Spent air, some 150 L/min, and water leave a drone's fuel cell stack along one flank. Collect both and let them out, and carry the stack's controller board on the same piece.

Origin: the flank's middle; x outward, y aft, z up. The cells fill 232.5 by 42 mm. End plates flush with them have M3 threads at y ±122.75, z ±18; the aft one may sit 2 mm either way. A 4 mm foam gasket, open over 232.5 by 34 mm, wants squeezing to 2.8 mm. Below z -32 a fan housing stands out to x 8. Forward, stay behind y -145.

The board is 100 by 70 mm with 3.2 mm holes on 90 by 60 mm, for 2.9 mm thread-forming screws. Two round posts, 10 mm thick and 80 mm long with M3 threads in their ends, shall stand upright before it as a guard. The aircraft flies nose down. Water must stay off the board. 12 a year.

I print trough and board cage together in PA12; separately they would need more screws and more seals.

The trough is 11 mm deep in front, where little air has gathered and the board needs the room, and 24 mm deep from y -26 aft. There a 22 mm outlet points outward, its lower edge level with the trough's floor, so water leaves with the air. In flight water runs forward instead, so a 4 mm downpipe at y -112 drains the front corner and ends at z -77, below the cage. The pipe's wall reaches 0.1 mm into the trough, so the cut for its mouth begins at x 9 and ends in the pipe's bore. Begun at the trough's inner face, x 9.6, it would leave a film over the middle 1.6 mm of the 3 mm mouth, and water could hang in the 0.7 mm slits beside it.

The cage's back stands at x 10.5, clear of the fan housing. Four 7 mm posts hold the board 6.6 mm off it. Ledges 3 mm thick, 80 mm apart, reach out to x 45; they shelter the board above and below and take the guard posts at x 38.

Pads 2.8 mm high on the end plates set the gasket's squeeze, and the aft holes are slots. Bores of 6.5 mm through the cage let the screw heads reach their seats. The upper front one also cuts a groove along the upper ledge, which is only 0.75 mm thick there.

The model, in CadQuery:

```python
"""Exhaust manifold. On the left flank; it carries the cage of the controller board. Spent air and water leave at the back, level with the floor,
and what runs forward in flight leaves by a downpipe."""

import cadquery as cq

CLEAR = {3: 3.4, 4: 4.5}
PILOT = {2.9: 2.3, 3.5: 2.8}  # thread-forming screws in printed nylon
CORNER_R = 4  # outside corners of the plate that forms the two ears
CELLS, CELL_L, CELL_H = 75, 228, 42
MEMBRANE_T, SEPARATOR_T, FIN_H = 1.3, 0.1, 1.7
CELL_T = MEMBRANE_T + SEPARATOR_T + FIN_H
STACK_Y, STACK_Z = 89, 225
STACK_L = CELLS * CELL_T
STACK_FLOAT = 2  # the stack may come out so much longer or shorter: whatever is screwed to the rear end plate has slots
COLLECTOR_T = 0.5
INSULATOR_T = 1
END_T = 10
END_Y = STACK_L / 2 + COLLECTOR_T + INSULATOR_T  # inner face of an end plate, from the stack's middle
OUTER_Y = END_Y + END_T
MANIFOLD_SCREWS_Z = (-18, 18)
SHELL = 1.4
GASKET_SET = 2.8
GASKET_RIM = 4
MANIFOLD_DEPTH = 24
EXHAUST_DEPTH = 11
EAR_T = 3
DUCT_D = 22
DRAIN_D, DRAIN_Y, DRAIN_LOW = 4, -23, 148
CAGE_FROM, CAGE_TO, CAGE_LOW, CAGE_TOP, CAGE_X, CAGE_T = -48, 62, 159, 239, 159, 3
GUARD_X = 152
GUARDS_Y = (-40, 45)
CONTROL_X = 133
CONTROL_Y = 8
CONTROL_Z = 199
CONTROL_HOLES = [(a * 45, b * 30) for a in (-1, 1) for b in (-1, 1)]


def rounded(x, y, length, height, r, depth):
    """A block with rounded corners that rises along x from the point (x, y, 0)."""
    return cq.Workplane("YZ", origin=(x, y, 0)).rect(length, height).extrude(depth).edges("|X").fillet(r)


END_PLATES_Y = [STACK_Y + s * (END_Y + END_T / 2) for s in (-1, 1)]
GASKET_WINDOW = (STACK_L, CELL_H - 2 * GASKET_RIM)
MANIFOLD_SCREWS = [(y - STACK_Y, z) for y in END_PLATES_Y for z in MANIFOLD_SCREWS_Z]
MANIFOLD_SEAT = GASKET_SET + EAR_T


def manifold(aft, *steps):
    """A trough over one flank of the cells, with an ear on each end plate. The origin is the middle of that flank, x points away from it,
    and aft is the sign of y at the slotted ear. Each step is a depth and the y at which it begins."""
    body = rounded(GASKET_SET, 0, 2 * (OUTER_Y + STACK_FLOAT), CELL_H + 4, CORNER_R, EAR_T)
    for s in (-1, 1):
        y = s * (END_Y + END_T / 2 + STACK_FLOAT / 2)
        body = body.union(rounded(0, y, CLEAR[3] + 3 + STACK_FLOAT, CELL_H + 3, 2, GASKET_SET))
    for depth, y in steps:
        body = body.union(
            rounded(
                MANIFOLD_SEAT,
                (y + STACK_L / 2) / 2,
                STACK_L / 2 - y + 2 * SHELL,
                GASKET_WINDOW[1] + 2 * SHELL,
                1 + SHELL,
                depth - MANIFOLD_SEAT,
            )
        )
    for depth, y in steps:
        body = body.cut(
            rounded(GASKET_SET, (y + STACK_L / 2) / 2, STACK_L / 2 - y, GASKET_WINDOW[1], 1, depth - SHELL - GASKET_SET)
        )
    holes = (
        cq.Workplane("YZ")
        .pushPoints([(y, z) for y, z in MANIFOLD_SCREWS if aft * y < 0])
        .circle(CLEAR[3] / 2)
        .extrude(MANIFOLD_SEAT)
    )
    slots = (
        cq.Workplane("YZ")
        .pushPoints([(y, z) for y, z in MANIFOLD_SCREWS if aft * y > 0])
        .slot2D(2 * STACK_FLOAT + CLEAR[3], CLEAR[3])
        .extrude(MANIFOLD_SEAT)
    )
    return body.cut(holes).cut(slots)


CAGE_BACK = EXHAUST_DEPTH + SHELL
CONTROL_SCREWS = [(CONTROL_Y + u - STACK_Y, CONTROL_Z + v - STACK_Z) for u, v in CONTROL_HOLES]

x0, start, end, low, top = CELL_L / 2, CAGE_FROM - STACK_Y, CAGE_TO - STACK_Y, CAGE_LOW - STACK_Z, CAGE_TOP - STACK_Z
floor, pipe_y, pipe_z = -GASKET_WINDOW[1] / 2, DRAIN_Y - STACK_Y, DRAIN_LOW - STACK_Z
outlet = cq.Vector(MANIFOLD_DEPTH, STACK_L / 2 - DUCT_D, floor + DUCT_D / 2 + 0.2)

part = manifold(1, (EXHAUST_DEPTH, -STACK_L / 2), (MANIFOLD_DEPTH, end + 1))

# cage
part = part.union(
    cq.Workplane(origin=(EXHAUST_DEPTH - 0.5, start, low - CAGE_T))
    .box(SHELL + 0.5, end - start, top - low + 2 * CAGE_T, centered=False)
)
for z in (low - CAGE_T, top):
    part = part.union(
        cq.Workplane(origin=(CAGE_BACK, start, z))
        .box(CAGE_X - x0 - CAGE_BACK, end - start, CAGE_T, centered=False)
        .edges("|Z and >X")
        .fillet(6)
    )
part = part.union(
    cq.Workplane("YZ", origin=(CAGE_BACK, 0, 0))
    .pushPoints(CONTROL_SCREWS)
    .circle(3.5)
    .extrude(CONTROL_X - x0 - CAGE_BACK)
)

# outlet and downpipe
duct = cq.Workplane("YZ", origin=outlet.toTuple())
pipe = cq.Workplane("XY", origin=(CAGE_BACK + 0.5, pipe_y, pipe_z))
part = (
    part.union(duct.circle(DUCT_D / 2 + SHELL).extrude(4))
    .union(pipe.circle(DRAIN_D / 2 + SHELL).extrude(floor + DRAIN_D + SHELL - pipe_z))
    .cut(duct.workplane(offset=-SHELL).circle(DUCT_D / 2).extrude(4 + SHELL))
    .cut(pipe.circle(DRAIN_D / 2).extrude(floor + DRAIN_D - pipe_z))
)
# the mouth is cut from inside the trough, into which the pipe's wall reaches
part = part.cut(
    cq.Workplane(origin=(EXHAUST_DEPTH - 2, pipe_y, floor))
    .box(2 * SHELL + 0.5, DRAIN_D - 1, DRAIN_D, centered=(False, True, False))
)

# screws of the controller board, of the guard and of the manifold
part = (
    part.cut(
        cq.Workplane("YZ", origin=(CONTROL_X - x0, 0, 0))
        .pushPoints(CONTROL_SCREWS)
        .circle(PILOT[2.9] / 2)
        .extrude(-8.5)
    )
    .cut(
        cq.Workplane("XY", origin=(0, 0, low - CAGE_T))
        .pushPoints([(GUARD_X - x0, y - STACK_Y) for y in GUARDS_Y])
        .circle(CLEAR[3] / 2)
        .extrude(top - low + 2 * CAGE_T)
    )
    .cut(
        cq.Workplane("YZ", origin=(MANIFOLD_SEAT, 0, 0))
        .pushPoints(MANIFOLD_SCREWS)
        .circle(6.5 / 2)
        .extrude(CAGE_X - x0)
    )
)

result = part
```
